The rear bearing of a servo motor, 62 mm outside and 16 wide, has to slide along its seat as the motor warms to 100 °C, yet the shield round it is cast aluminium; this part gives it a lasting seat. From the face of the shield's hub, the shield offers a 68 mm bore 22 mm deep with a flat floor. The bearing lies from 1 to 17 mm, and behind it a wave spring, 61.6 by 52.3 mm and 2.8 high at work, pushes it with 120 N and needs a stop. The bearing carries about 350 N across the shaft, the 24 mm shaft end passes through the middle, and 1,500 motors a year take one each.

A sliding steel ring would wear aluminium, and a warm aluminium bore would grow away from it. I turn a C45 sleeve with a wall of 3 mm. Its outside is 68.1 mm, 0.1 tight in the shield. The casting outgrows it by about 0.05 mm up to 100 °C, so half of the grip remains.

A lip 2.2 mm thick at the inner end stops the spring. Its 51 mm hole is smaller than the spring's 52.3, so the spring bears on steel over its full width, and the shaft end has ample room.

The bore is 62.02 mm, which lets the bearing float. Pressing the sleeve in squeezes it, so this bore is ground last, in the shield. Chamfers at the mouth and at the leading outer edge guide the bearing and the press.

The model, in FreeCAD:

```python
"""Bearing liner. The face of the shield's hub lies at z = -17 and z runs into the shield; z = 0 is the bearing's inner end, where the spring begins."""

import FreeCAD as App
import Part
from FreeCAD import Vector

LEAD_IN = 0.8
REAR_HUB_L = 17
REAR_BEARING = (30, 62, 16)  # 6206
WAVE_H = 2.8
LINER_OD, LINER_LIP_D, LINER_LIP_T, LINER_GRIP = 68, 51, 2.2, 0.1
LINER_PLAY = 0.02  # the liner's bore is sized last, ground to 62 G6 after pressing, so that the bearing floats
LINER_FLOOR = WAVE_H + LINER_LIP_T


def half_section(points):
    """The section of a round piece through (diameter, z) points."""
    corners = [Vector(d / 2, 0, z) for d, z in points]
    return Part.Face(Part.makePolygon(corners + corners[:1]))


od, bore, lead = LINER_OD + LINER_GRIP, REAR_BEARING[1] + LINER_PLAY, LEAD_IN / 2
liner = half_section([(bore + 2 * lead, -REAR_HUB_L), (od, -REAR_HUB_L), (od, LINER_FLOOR - LEAD_IN), (od - 2 * LEAD_IN, LINER_FLOOR), (LINER_LIP_D, LINER_FLOOR),
                      (LINER_LIP_D, WAVE_H), (bore, WAVE_H), (bore, lead - REAR_HUB_L)]).revolve(Vector(0, 0, 0), Vector(0, 0, 1), 360)

result = liner
Part.show(result)
```
